A camera body turns on twelve 5 mm steel balls, and something has to keep them evenly spaced on their 83 mm pitch circle. That is this part.

Take the lower race's flat face as height 0. The upper race's face is at 3.8 mm and the ball centres are at 1.9 mm. Both tracks are greased. Inside the circle a pinion sweeps out to 36.8 mm from the axis; outside it, stop lugs begin at 49 mm. The body turns ±135°, so the balls travel ±67.5°, slowly. The balls carry the body; this part carries only their drag. On the line it is laid on the lower race first, and the balls are dropped in from above. We need 200,000 a year.

The part only pushes balls along, so low friction matters more than strength. Acetal slides well on steel and on the race, and one flat ring suits a simple two-plate injection mould.

The ring is 3 mm thick in the 3.8 mm gap, so it lies on the lower race and stays 0.8 mm clear of the upper one. The ball centres fall within its thickness, so it pushes them near their widest point.

It runs from 37.5 to 45.5 mm radius. That clears the pinion by 0.7 mm and leaves at least 1 mm of wall on either side of each pocket. The twelve pockets are 5.3 mm across, which leaves the balls free to roll. A small countersink at the top guides each ball in as it is dropped.

The part in CadQuery (millimetres):

```python
"""Ball cage."""

import cadquery as cq

RACE_R = 41.5
BALL_D = 5
BALLS = 12

cage = (
    cq.Workplane("XZ")
    .polyline([(RACE_R - 4, 0), (RACE_R + 4, 0), (RACE_R + 3.9, 3), (RACE_R - 3.9, 3)])
    .close()
    .revolve(360, (0, 0, 0), (0, 1, 0))
)

cage = (
    cage.faces(">Z")
    .workplane(origin=(0, 0, 3))
    .polarArray(RACE_R, 180 / BALLS, 360, BALLS)
    .cskHole(2 * (BALL_D / 2 + 0.15), 2 * (BALL_D / 2 + 0.4), 90)
)

result = cage
```
